A desk robot of up to 300 g walks by standing on one foot at a time. This part is what its left foot stands on.

Measure from the floor point under the ankle axis, x outward, y back, in mm.

- A foot bracket lies on top, over x −11.5 to 22.5 and y −17 to 18, with 2.1 mm holes at (12, −13.8) and (18, 12.7).
- The other foot is its mirror image, with its ankle 31 away. Both feet yaw together up to 30° about the legs' axes through the ankles, while the legs lean up to 20° sideways and the feet stay level. They must not touch.
- The leg's front arm occupies y −21.5 to −20, and its rear arm y 20 to 21.5. Both swing ±35° and come down to 2.2 above the floor.
- With both feet down, the robot's centre of mass is 15.5 inward and about 2 behind the ankle.
- Nothing may stand proud underneath.
- 2,000 a year.

The foot should be large, clear of the legs and the other foot, and flat below. A laser-cut square of 1.5 mm 5052, 45 mm a side with 3.5 mm corners, does this without a fold.

- **Inner edge, x −11.5.** With both feet at 30° and the legs at full lean, the gap is 31 cos 30° cos 20° − 23 = 2.2 mm.
- **Front edge, y −19.5.** It stops 0.5 behind the leg's front arm.
- **Rear edge, y 25.5.** It passes under the rear arm with 0.7 to spare, because the sheet is only 1.5 thick.
- **Outer edge, x 33.5.** It leaves room for the weight to swing past the ankle.

With the feet pointing straight ahead, the centre of mass then lies more than 20 mm from both the front and rear edges.

Two 2 mm DIN 661 rivets hold the bracket. Their holes are countersunk from below to 3.5 mm at 75°, like the rivets' heads, so that these finish flush. That takes 0.7 / tan 37.5° = 0.91 of the sheet's 1.5. A 90° countersink of the same width would be only 0.7 deep, and the heads would stand about 0.2 proud of the floor face.

The part in CadQuery (millimetres):

```python
"""Left sole."""

import cadquery as cq

SHEET = 1.5
RIVET_HOLE = 2.1
RIVET_SUNK_D = 3.5
SOLE, SOLE_R = 45, 3.5
SOLE_IN, SOLE_FRONT = -11.5, -19.5
SOLE_RIVETS = ((12, -13.8), (18, 12.7))

underside = cq.Plane(origin=(0, 0, 0), xDir=(1, 0, 0), normal=(0, 0, -1))  # its y runs along -Y

sole = (
    cq.Workplane("XY", origin=(SOLE_IN, SOLE_FRONT, 0))
    .box(SOLE, SOLE, SHEET, centered=False)
    .edges("|Z")
    .fillet(SOLE_R)
    .copyWorkplane(cq.Workplane(underside))
    .pushPoints([(x, -y) for x, y in SOLE_RIVETS])  # countersunk from below
    .cskHole(RIVET_HOLE, RIVET_SUNK_D, 75)  # as the heads of DIN 661 rivets
)

result = sole
```
